This is the bottom plate of a small quadcopter. Four 5 mm thick arms lie on it, clamped from above by a second plate, and it is also the floor of the camera bay in the nose. Positions are in mm from the frame's centre, x forward.

- Arm clamp screws, M3, heads below: (±19.3, ±20.4) and (±12.2, ±6.1).
- Board screws, M3, passing through: (±15.25, ±15.25).
- Roof posts, 5 mm across, M3, screwed from below: (32, ±11.8) and (66, ±11.8).
- Two upright camera plates, 2 mm thick, centred on y = ±11. Each has two feet 6 mm long and 3 mm deep, at x = 38 to 44 and 52 to 58, which must be located without screws.
- In a hard landing the inner end of one arm pushes down near the centre with about 160 N.
- As light as the loads allow; used outdoors.
- 3,000 a year.

The plate must tie the arm clamp to the nose and weigh little, so I rout it from 3 mm carbon-epoxy twill, with the fibres along the body. The 160 N lands between inner clamp screws 24.4 mm apart: 160 x 24.4/4 = 976 N·mm. At the waist the plate is 32 mm wide and unbroken, with a modulus of 48 mm³, so the stress is about 20 MPa.

The outline follows the load: four rounded lobes around the outer clamp screws, then a nose about 30 mm wide that just takes in the posts. Four triangular windows lighten the nose, clear of the clamp.

The feet stand in slots of 6.25 x 2.25 mm, which gives 0.25 mm of play. A cutter can't leave square corners, so each slot corner is drilled free at 1.2 mm. At 3 mm the plate is as thick as the feet are deep, and they end flush. All M3 holes are 3.2 mm.

The model, in build123d:

```python
"""Lower plate."""

import math
from build123d import *

LOWER_T = 3
SIDE_T = 2
M3_CLEAR = 3.2
DIAGONAL, MOTOR_BEARING = 220, 50  # degrees from the nose
MOTOR = (DIAGONAL / 2 * math.cos(math.radians(MOTOR_BEARING)), DIAGONAL / 2 * math.sin(math.radians(MOTOR_BEARING)))
ARM_ANGLE = 51.2  # of the shank, from the nose
ARM_PLANE = Plane(origin=MOTOR).rotated((0, 0, ARM_ANGLE))  # the front left arm: origin on the motor axis, X outward


def on_frame(x, y):
    """A point of the front left arm, in the frame's plan."""
    return tuple(ARM_PLANE.from_local_coords((x, y)))[:2]


def both_sides(*points):
    return [(x, side * y) for x, y in points for side in (1, -1)]


def four_ways(*points):
    return both_sides(*[(end * x, y) for x, y in points for end in (1, -1)])


def flipped(corners):
    return [(x, -y, r) for x, y, r in reversed(corners)]


def whole(half):
    """The left half of an outline, front to rear, closed by its mirror image."""
    return half + flipped([corner for corner in half if corner[1]])


CORNERS = [(1, 1), (1, -1), (-1, -1), (-1, 1)]  # front left, front right, rear right, rear left
OUTER_BOLT, INNER_BOLT = (-82, 0), (-97.6, -3.4)  # the arm's two clamp screws, in the arm's own coordinates
CLAMP_BOLTS = [(end * x, side * y) for end, side in CORNERS for x, y in (on_frame(*OUTER_BOLT), on_frame(*INNER_BOLT))]
STACK_PITCH = 30.5  # flight controller and speed controller: 30.5 x 30.5, M3
STACK_HOLES = four_ways((STACK_PITCH / 2, STACK_PITCH / 2))
LONG_POSTS = both_sides((66, 11.8), (32, 11.8))
CAMERA_W = 20  # takes 19 and 20 mm micro cameras, with M2 side screws
SIDE_Y = (CAMERA_W + SIDE_T) / 2
FLOOR_TABS = [(38, 44), (52, 58)]
TAB_PLAY = 0.25  # slots are this much over their tabs
RELIEF_D, RELIEF_INSET = 1.2, 0.35  # square corners are drilled free
LOWER_OUTLINE = whole([(70.3, 0, 60), (69, 14.9, 3), (38, 14.9, 22), (20.5, 27, 4), (0, 13.4, 14), (-21, 26.8, 4), (-25.5, 20.5, 4), (-15.5, 0, 4)])
FLOOR_SIDE_WINDOW = [(26.5, 7, 1), (32, 2.2, 1), (37.5, 7, 1)]
LOWER_WINDOWS = [whole([(59, 7.5, 1.5), (40, 0, 1.5)]), whole([(27, 0, 1.5), (18.5, 7, 1.5)]), FLOOR_SIDE_WINDOW, flipped(FLOOR_SIDE_WINDOW)]


def profile(corners):
    """A sketch with the given corners, each rounded by its own radius."""
    with BuildSketch() as sketch:
        Polygon(*[(x, y) for x, y, _ in corners], align=None)
        for x, y, radius in corners:
            if radius:
                fillet(sketch.vertices().sort_by_distance((x, y, 0))[0], radius)
    return sketch.sketch


def tab_slots(tabs):
    """Slots for the tabs of both side plates: centre x, centre y, length, width."""
    return [((rear + front) / 2, side * SIDE_Y, front - rear + TAB_PLAY, SIDE_T + TAB_PLAY) for rear, front in tabs for side in (1, -1)]


def slot_reliefs(tabs):
    return [(x + dx, y + dy) for x, y, length, width in tab_slots(tabs) for dx, dy in four_ways((length / 2 - RELIEF_INSET, width / 2 - RELIEF_INSET))]


UP = (0, 0, 1)

with BuildPart() as plate:
    extrude(profile(LOWER_OUTLINE), LOWER_T, dir=UP)
    for window in LOWER_WINDOWS:
        extrude(profile(window), LOWER_T, dir=UP, mode=Mode.SUBTRACT)
    with BuildSketch():
        for x, y, length, width in tab_slots(FLOOR_TABS):
            with Locations((x, y)):
                Rectangle(length, width)
    extrude(amount=LOWER_T, mode=Mode.SUBTRACT)
    with Locations(*slot_reliefs(FLOOR_TABS)):
        Hole(RELIEF_D / 2)
    with Locations(*CLAMP_BOLTS, *STACK_HOLES, *LONG_POSTS):
        Hole(M3_CLEAR / 2)

result = plate.part
```
